- Gives the lid screws a hold along the rear edge of a kettle casing.
- The casing is 2 mm sheet, 836 mm wide inside, with inside bends of 2.5 mm radius at the rear corners.
- Datum: middle of the casing's rear wall, inner face, at the top edge. The lid, 4 mm thick, lies on that edge.
- Lid holes: 15 mm ahead of the datum, at 80, 230 and 385 mm to each side, for M6 × 16 screws.
- Bars along both sides start 30 mm ahead of the rear wall.
- An agitator on the lid, 393 mm ahead of the screws, twists it with up to 375 N m.
- The lid comes off for service. Warm, outdoors. Two a year.

The casing's 2 mm edge is too thin to tap for M6, and a thread in a flange folded from it would have two turns and strip after a few openings. A bar of 8 mm gives M6 eight turns, and the 16 mm screws reach right through it under the 4 mm lid.

If this row alone had to hold the agitator's twist, each screw would take a share that grows with its distance from the row's middle. The outermost would take 375 N m × 0.385 m / (2 × (0.080² + 0.230² + 0.385²) m²) = 350 N. That is little for M6, so mild steel S235 will do.

The bar is laser-cut, then drilled and tapped. It is 836 mm long, to fill the casing from side to side, and 30 mm wide, to meet the side bars. The six threads run along its middle. Its corners are rounded to 3 mm, because square ones would stand on the casing's 2.5 mm bends and keep the bar off the wall. It is welded in with its top level with the casing's edge, so the lid lies flat.

The model, in build123d:

```python
"""Rear bar. The origin is the middle of its underside, 15 mm ahead of the datum and 8 mm below it; x points ahead, z up."""

from build123d import *

PLATE_T = 12
CASING_W = 840
CASING_T = 2
LID_BAR = (30, 8)
REAR_SCREW_Y = (-385, -230, -80, 80, 230, 385)
UP = (0, 0, 1)
CUT = Mode.SUBTRACT


def length(span):
    return span[1] - span[0]


def across(width):
    return -width / 2, width / 2


def outline(*corners, on=Plane.XY):
    """A sketch through corners (u, v) or (u, v, radius)."""
    with BuildSketch(on) as sketch:
        Polygon(*[c[:2] for c in corners], align=None)
        for u, v, *radius in corners:
            if radius and radius[0]:
                fillet(sketch.vertices().sort_by_distance((u, v, 0))[0], radius[0])
    return sketch.sketch


def oblong(u, v, r=0, on=Plane.XY):
    """A rectangular sketch over the spans u and v."""
    return outline((u[0], v[0], r), (u[1], v[0], r), (u[1], v[1], r), (u[0], v[1], r), on=on)


def block(x, y, z, r=0, mode=Mode.ADD):
    """Feature: a block over three spans, its upright edges rounded."""
    extrude(oblong(x, y, r, on=Plane.XY.offset(z[0])), amount=length(z), mode=mode)


def holes(d, points, way=UP, depth=PLATE_T):
    """Feature: holes from these points along way."""
    with Locations(*[Plane(Vector(*p), z_dir=way) for p in points]):
        Cylinder(d / 2, depth, align=(Align.CENTER, Align.CENTER, Align.MIN), mode=CUT)


with BuildPart() as bar:
    block(across(LID_BAR[0]), across(CASING_W - 2 * CASING_T), (0, LID_BAR[1]), 3)
    holes(6, [(0, y) for y in REAR_SCREW_Y])

result = bar.part
```
